Two steel covers of about 7 kg close the top of an aerator's body, and each swings up on a 1,168 mm long piano hinge; this part bridges the body between them and carries both hinges. With x from the machine's middle and y forward, the hinge pins lie at y 208 and 312, and each fixed leaf has M5 screws 13 mm inside its pin at x ±111, ±333 and ±555. It rests at one level on the side walls' flanges, which reach from x ±607 in to ±577 and take M6 screws at x ±590, y 235 and 290, and on a middle tongue with an M6 screw at x -21, y 260. Rubber stops with M8 threads, on which the open covers lie, go at x ±548, y 260. We need 200 a year, for outdoor use.

A flat strip would sag between its supports, which are more than half a metre apart, and the hinges would bind. So the part is a shallow channel of 2 mm S235, laser-cut, folded and powder coated.

It is 102 mm wide, which leaves 1 mm to each hinge pin's line. Both long edges fold down to a depth of 16 mm. That raises the second moment of area from 68 to about 3,800 mm⁴, more than fifty times, for little extra mass.

The folds stop at x ±574, 3 mm short of the side walls' flanges. Beyond them the strip runs on flat, 90 mm wide, to x ±607, and lies on those flanges.

All holes are cut in the flat blank: twelve of 5.5 mm for the hinges, five of 6.6 mm for the frame and two of 9 mm for the stops.

The part in CadQuery (millimetres):

```python
"""Cover mount."""

import cadquery as cq

COVER_T = 2
M5 = 5.5
M6 = 6.6
M8 = 9
SIDES = (1, -1)
HALF_W = 607
TOP = 500
HINGE_Y = (208, 312)
HINGE_SCREWS, HINGE_SCREW_OFF = (-555, -333, -111, 111, 333, 555), 13
MOUNT_Y = sum(HINGE_Y) / 2
MOUNT_SCREW_X, MOUNT_SCREW_Y, CENTRE_SCREW_X = 590, (235, 290), -21
MOUNT_SCREWS = [(s * MOUNT_SCREW_X, y) for s in SIDES for y in MOUNT_SCREW_Y] + [(CENTRE_SCREW_X, MOUNT_Y)]
BUMPER_X = 548


rear, front = HINGE_Y[0] + 1, HINGE_Y[1] - 1

# Bent channel, open downwards: inside radius COVER_T, outside radius 2 * COVER_T
inside = (
    cq.Workplane("XY", origin=(0, MOUNT_Y, TOP - 16))
    .box(2 * 574, front - rear - 2 * COVER_T, 16 - COVER_T, centered=(True, True, False))
    .edges("|X and >Z")
    .fillet(COVER_T)
)
channel = (
    cq.Workplane("XY", origin=(0, MOUNT_Y, TOP - 16))
    .box(2 * 574, front - rear, 16, centered=(True, True, False))
    .edges("|X and >Z")
    .fillet(2 * COVER_T)
    .cut(inside)
)

# Top plate, running out past both ends of the channel
plate = cq.Workplane("XY", origin=(0, MOUNT_Y, TOP - COVER_T)).box(
    2 * HALF_W, front - rear - 12, COVER_T, centered=(True, True, False)
)

mount = (
    channel.union(plate)
    .faces(">Z")
    .workplane(origin=(0, 0, TOP))
    .pushPoints([(x, y) for x in HINGE_SCREWS for y in (HINGE_Y[0] + HINGE_SCREW_OFF, HINGE_Y[1] - HINGE_SCREW_OFF)])
    .hole(M5, COVER_T)
    .pushPoints(MOUNT_SCREWS)
    .hole(M6, COVER_T)
    .pushPoints([(s * BUMPER_X, MOUNT_Y) for s in SIDES])
    .hole(M8, COVER_T)
)

result = mount
```
